Students swap the rover's battery between classes, without tools. Please design what holds it.

The datum is the middle of the battery holder in plan, at the height of the cross beam's top face; y points to the rear. The holder measures 58 mm across, 95 mm along y and 14 mm high, and its cells stand up to 16.3 mm above its underside. Filled, it weighs 178 g. It must come out toward the rear and must not slide out while driving.

The only support is the cross beam, which covers y = -66 to -42 and is 8 mm thick. It has 4.3 mm holes at (±8, -62) and (±8, -46), with room for nuts below. The deck's underside is 30 mm above the beam.

Expect bumps and dry sand. Ten are needed each year.

The battery hangs behind its only support, so the part is a tube with a stiff foot. The tube has 1.2 mm walls, 0.3 mm of play on each side of the holder and a closed front.

Printing it in PA12 powder makes tube, foot and spring catch in one piece, with no tool for ten a year.

The foot is 3 mm thick, and two ribs rise from it to the full 19 mm height of the tube. Screws go in the front holes, where they have the longest lever: the battery's 1.75 N acts 42 mm behind the beam and pulls on them, 20 mm ahead of its rear edge, with 3.7 N. Two 4 mm pegs drop into the rear holes and place the sleeve while the screws go in.

The catch is a tongue of the floor, 14 mm wide and 22 mm long, with a 0.8 mm barb behind the holder. Pressing it down strains it by about 0.3%, which PA12 bears repeatedly. A notch in the roof lets a finger reach the holder.

CAD program (FreeCAD, mm):

```python
"""Battery sleeve. Built under the holder's middle; z = 0 lies on the cross beam, with two pegs in its holes. A catch in the floor springs up behind the holder, and is pressed down to free it."""

import FreeCAD as App
import Part
from FreeCAD import Vector

GRID = 8
M4_HOLE = 4.3
BEAM_W = 24
EDGE_BREAK = 0.3
CROSS_Y = -8
DECK_CORNER = 3
CELL_D = 14.3
HOLDER = (58, 95, 14)
HOLDER_FLOOR = 2
HOLDER_Y = 46
SLEEVE_WALL = 1.2
SLEEVE_PLAY = 0.3
SLEEVE_GRIP = (22, 10)
SLEEVE_FOOT, SLEEVE_RIB, SLEEVE_PEG, SLEEVE_WINDOW = (32, 3), 2, (4, 3), (44, 54, -10)  # the window by width, length and place
CATCH_W, CATCH_L, CATCH_SLIT, CATCH_BARB, CATCH_RAMP, CATCH_TAB = 14, 22, 1, 0.8, 3, 6


def both(*points):
    """The points and their mirror images across x = 0."""
    return [(side * x, *rest) for x, *rest in points for side in (-1, 1)]


def slot(length, width, height):
    """A slot along x, centred on the origin, standing on z = 0."""
    r = width / 2
    x = length / 2 - r
    wire = Part.Wire([
        Part.LineSegment(Vector(-x, -r, 0), Vector(x, -r, 0)).toShape(),
        Part.Arc(Vector(x, -r, 0), Vector(x + r, 0, 0), Vector(x, r, 0)).toShape(),
        Part.LineSegment(Vector(x, r, 0), Vector(-x, r, 0)).toShape(),
        Part.Arc(Vector(-x, r, 0), Vector(-x - r, 0, 0), Vector(-x, -r, 0)).toShape(),
    ])
    return Part.Face(wire).extrude(Vector(0, 0, height))


def side_profile(x, thickness, points):
    """A profile of (y, z) points, extruded from x along +x."""
    corners = [Vector(x, y, z) for y, z in points]
    return Part.Face(Part.makePolygon(corners + corners[:1])).extrude(Vector(thickness, 0, 0))


SLEEVE_BOLTS, SLEEVE_PEGS = (both((GRID, CROSS_Y + y - HOLDER_Y)) for y in (-GRID, GRID))

width, height = HOLDER[0] + 2 * SLEEVE_PLAY, HOLDER_FLOOR + CELL_D + SLEEVE_PLAY
rear, front, toe = HOLDER[1] / 2, -HOLDER[1] / 2 - SLEEVE_WALL, CROSS_Y - BEAM_W / 2 - HOLDER_Y
top, barb, (foot_w, foot_t) = height + 2 * SLEEVE_WALL, rear + SLEEVE_PLAY, SLEEVE_FOOT

outer_w = width + 2 * SLEEVE_WALL
body = Part.makeBox(outer_w, rear - front, top, Vector(-outer_w / 2, front, 0))
body = body.makeFillet(SLEEVE_WALL, [e for e in body.Edges if e.BoundBox.YLength > 1])
body = body.cut(Part.makeBox(width, HOLDER[1], height, Vector(-width / 2, -HOLDER[1] / 2, SLEEVE_WALL)))
mouth = [e for e in body.Edges
         if abs(e.CenterOfMass.y - rear) < 1e-4 and abs(abs(e.CenterOfMass.x) - width / 2) < 1e-4]
body = body.makeChamfer(SLEEVE_WALL / 2, mouth)

foot = Part.makeBox(foot_w, front - toe, foot_t, Vector(-foot_w / 2, toe, 0))
ribs = [side_profile(x, SLEEVE_RIB, [(toe, foot_t), (front, foot_t), (front, top)])
        for x in (-foot_w / 2, foot_w / 2 - SLEEVE_RIB)]
body = body.multiFuse([foot] + ribs).removeSplitter()

window = Part.makeBox(SLEEVE_WINDOW[0], SLEEVE_WINDOW[1], SLEEVE_WALL,
                      Vector(-SLEEVE_WINDOW[0] / 2, SLEEVE_WINDOW[2] - SLEEVE_WINDOW[1] / 2, 0))
window = window.makeFillet(DECK_CORNER, [e for e in window.Edges if e.BoundBox.ZLength > 1])
body = body.cut(window)
for x, y in both(((CATCH_W + CATCH_SLIT) / 2, rear)):
    slit = slot(2 * CATCH_L, CATCH_SLIT, SLEEVE_WALL)
    slit.Placement = App.Placement(Vector(x, y, 0), App.Rotation(Vector(0, 0, 1), 90))
    body = body.cut(slit)

catch = side_profile(-CATCH_W / 2, CATCH_W, [
    (rear, 0), (barb + CATCH_TAB, 0), (barb + CATCH_TAB, SLEEVE_WALL), (barb + 1 + CATCH_RAMP, SLEEVE_WALL), (barb + 1, SLEEVE_WALL + CATCH_BARB),
    (barb, SLEEVE_WALL + CATCH_BARB), (barb, SLEEVE_WALL), (rear, SLEEVE_WALL)])
body = body.fuse(catch).removeSplitter()

grip = slot(SLEEVE_GRIP[0], 2 * SLEEVE_GRIP[1], SLEEVE_WALL)
body = body.cut(grip.translated(Vector(0, rear, top - SLEEVE_WALL)))

for x, y in SLEEVE_BOLTS:
    body = body.cut(Part.makeCylinder(M4_HOLE / 2 + 0.1, foot_t + 2, Vector(x, y, -1)))
pegs = [Part.makeCylinder(SLEEVE_PEG[0] / 2, SLEEVE_PEG[1], Vector(x, y, -SLEEVE_PEG[1])) for x, y in SLEEVE_PEGS]
body = body.multiFuse(pegs).removeSplitter()
body = body.makeChamfer(EDGE_BREAK, [e for e in body.Edges if abs(e.CenterOfMass.z + SLEEVE_PEG[1]) < 1e-4])

result = body
Part.show(result)
```
